This is the dial of a tilting sundial, 1,500 a year, no press tools. Datum: centre of its top face, y north, x east.

A gnomon 2.5 thick stands on the noon line. Its shadow edge rises northward at 60° from y -18. Its two posts, 5.5 across with 2.0 mm studs, go at y -20.5 and 15. Its heel, x ±1.25, y -10 to -5, reaches 0.45 below the top face and needs a stop on its west side that takes 76 N. The gnomon folds down to the west about an axis 4 above the top face, which swings the heel east and up to 0.62 below that face.

A hinge leaf lies underneath, with M2 holes at (±4.7, 26.7); screw heads are countersunk, 3.8 across. A fixed latitude arc, x 28.75 to 31.25, crosses the dial between y -5.7 and 9 as it tilts. Foot knobs come within 34.5 of the centre. A 41 mm compass below must stay readable. Show time to the quarter hour.

The compass has to show through, so the dial is an open ring: 65 mm outside, 2 mm clear of the knobs, with a 47 mm bore. Two 6.5 mm tabs reach inward under the posts, and a curved rib 3.5 wide crosses the bore below the heel. A seat 0.8 deep in the rib gives the heel its west wall.

C260 sheet 1.2 thick leaves 0.4 under both that seat and the countersinks. A notch from y -7 to 10, starting at x 26.8, clears the arc.

The hour lines radiate from the feet of the gnomon's two edges, 2.5 apart, by tan A = sin 60° x tan(15° x hours). Lines mark each eighth of an hour up to six, and quarters beyond, where they crowd.

Scale and outline are done by laser. Seat, post holes and countersinks are milled in one set-up, so that the stop lines up with the posts.

The model, in CadQuery:

```python
"""Hour ring. Its underside is at z 0, so the datum on its top face is at z 1.2."""

from math import asin, atan2, cos, degrees, radians, sin, sqrt
import cadquery as cq

CLEAR = {1.6: 1.8, 2: 2.2}  # clearance holes by metric thread size
SCREW = 2
SINK = {1.6: 3, 2: 3.8}
LINE_W, LINE_DEPTH = 0.3, 0.3  # engraved lines
RING_D, RING_BORE, RING_T = 65, 47, 1.2
RIB_Y, RIB_R, RIB_W = -40, 31.7, 3.5
TAB_W, TAB_Y, RING_CORNER = 6.5, (-16, 12), 0.4
NOTCH_X, NOTCH_Y = 26.8, (-7, 10)
SCALE_IN, SCALE_OUT, SCALE_HALF, SCALE_RIM = 24.5, 26.3, 28.5, 31.3
HOURS, MARKS_AN_HOUR = 8, 8
BORDER, RIB_SPAN, SCALLOPS, SCALLOP_R = 0.5, (8, 33), 6, 0.7  # engraved ornament; the span is in degrees from the middle of the rib
RING_SCREWS = [(-4.7, 26.7), (4.7, 26.7)]
HEEL_SEAT_W, HEEL_SEAT_DEPTH = 4.5, 0.8
STYLE_ANGLE = 60
STYLE_Y = -18
POST_Y = (-20.5, 15)
STUD_SEAT = 2.05
PLATE_T = 2.5


def polar(r, angle):
    return r * cos(radians(angle)), r * sin(radians(angle))


def line(start, end):
    """The metal that engraving a straight line takes out of the top face."""
    middle = (start + end) * 0.5
    plane = cq.Plane(origin=(middle.x, middle.y, RING_T), xDir=end - start, normal=(0, 0, 1))
    return cq.Workplane(plane).rect((end - start).Length, LINE_W).extrude(-LINE_DEPTH).val()


def arc(r, start, end, centre=(0, 0)):
    """The metal that engraving an arc takes out of the top face."""
    inner, outer, middle = r - LINE_W / 2, r + LINE_W / 2, (start + end) / 2
    return (
        cq.Workplane("XY", origin=(centre[0], centre[1], RING_T))
        .moveTo(*polar(inner, start))
        .lineTo(*polar(outer, start))
        .threePointArc(polar(outer, middle), polar(outer, end))
        .lineTo(*polar(inner, end))
        .threePointArc(polar(inner, middle), polar(inner, start))
        .close()
        .extrude(-LINE_DEPTH)
        .val()
    )


def circle(r):
    """The metal that engraving a full circle takes out of the top face."""
    return (
        cq.Workplane("XY", origin=(0, 0, RING_T))
        .circle(r + LINE_W / 2)
        .circle(r - LINE_W / 2)
        .extrude(-LINE_DEPTH)
        .val()
    )


def hour_point(side, hours, r):
    """Where the shadow crosses the circle r, so many hours after (side 1) or before (side -1) noon."""
    foot = cq.Vector(side * PLATE_T / 2 * (1 if hours <= 6 else -1), STYLE_Y)  # the gnomon's near edge casts it, beyond six hours its far edge
    way = cq.Vector(side * sin(radians(STYLE_ANGLE)) * sin(radians(15 * hours)), cos(radians(15 * hours))).normalized()
    return foot + way * (sqrt(r**2 - foot.cross(way).z ** 2) - foot.dot(way))


def ring_scale():
    lines, south, north = [], NOTCH_Y[0] - 2 * LINE_W, NOTCH_Y[1] + 2 * LINE_W
    for side, k in [(side, k) for side in (-1, 1) for k in range(HOURS * MARKS_AN_HOUR + 1)]:
        hours = k / MARKS_AN_HOUR
        reach = SCALE_RIM if hours % 1 == 0 else SCALE_HALF if hours % 0.5 == 0 else SCALE_OUT
        if any(p.x > SCALE_OUT and south < p.y < north for p in (hour_point(side, hours, reach), hour_point(side, hours, min(reach, SCALE_HALF)))):
            reach = SCALE_OUT  # beside the notch
        if hours <= 6 or k % 2 == 0:  # quarters only, where the lines crowd
            lines.append(line(hour_point(side, hours, SCALE_IN), hour_point(side, hours, reach)))
    end = hour_point(1, HOURS, SCALE_OUT)
    last = degrees(atan2(end.y, end.x))
    rim = [degrees(asin(y / SCALE_RIM)) for y in (south, north)]
    return lines + [circle(SCALE_IN), arc(SCALE_OUT, last, 180 - last), arc(SCALE_RIM, rim[1], 360 + rim[0])]


def ring_ornament():
    """Borders on the tabs and the rib, and two rows of scallops on each half of the rib."""
    lines, x, step = [], TAB_W / 2 - BORDER, (RIB_SPAN[1] - RIB_SPAN[0]) / SCALLOPS
    for side, y in zip((-1, 1), TAB_Y):
        end, root = y + side * BORDER, side * sqrt(SCALE_IN**2 - x**2)
        corners = [cq.Vector(*p) for p in [(-x, root), (-x, end), (x, end), (x, root)]]
        lines += [line(p, q) for p, q in zip(corners, corners[1:])]
        lines += [arc(RIB_R + way * (RIB_W / 2 - BORDER), *sorted(90 + side * a for a in RIB_SPAN), (0, RIB_Y)) for way in (-1, 1)]
        for k in range(1, 2 * SCALLOPS):
            angle = 90 + side * (RIB_SPAN[0] + k * step / 2)
            dx, dy = polar(RIB_R + k % 2, angle)
            lines.append(arc(SCALLOP_R, angle + 90, angle + 270, (dx, RIB_Y + dy)))
    return lines


def ring_blank():
    rib = cq.Workplane("XY", origin=(0, RIB_Y, 0)).circle(RIB_R + RIB_W / 2).circle(RIB_R - RIB_W / 2).extrude(RING_T)
    south_tab = cq.Workplane("XY", origin=(0, TAB_Y[0] - RING_D, 0)).box(TAB_W, RING_D, RING_T, centered=(True, False, False))
    north_tab = cq.Workplane("XY", origin=(0, TAB_Y[1], 0)).box(TAB_W, RING_D, RING_T, centered=(True, False, False))
    disc = cq.Workplane("XY").circle(RING_D / 2).extrude(RING_T)
    band = cq.Workplane("XY").circle(RING_D / 2).circle(RING_BORE / 2).extrude(RING_T)
    notch = cq.Workplane("XY", origin=(NOTCH_X, NOTCH_Y[0], 0)).box(RING_D, NOTCH_Y[1] - NOTCH_Y[0], RING_T, centered=False)
    return (
        rib.union(south_tab)
        .union(north_tab)
        .intersect(disc)
        .union(band)
        .cut(notch)
        .edges("|Z")
        .filter(lambda e: abs(e.Center().x) > 1 and abs(e.Center().y) > 1)
        .fillet(RING_CORNER)
    )


heel_seat = cq.Workplane("XY", origin=(-PLATE_T / 2, RIB_Y + RIB_R, RING_T - HEEL_SEAT_DEPTH)).box(
    HEEL_SEAT_W, 2 * RIB_W, HEEL_SEAT_DEPTH, centered=(False, True, False)
)  # its west wall stops the gnomon upright

ring = (
    ring_blank()
    .faces(">Z")
    .workplane(origin=(0, 0, 0))
    .pushPoints([(0, y) for y in POST_Y])
    .hole(STUD_SEAT)
    .faces(">Z")
    .workplane(origin=(0, 0, 0))
    .pushPoints(RING_SCREWS)
    .cskHole(CLEAR[SCREW], SINK[SCREW], 90)
    .cut(heel_seat)
)

result = cq.Workplane(obj=ring.val().cut(*ring_scale(), *ring_ornament()).clean())
```
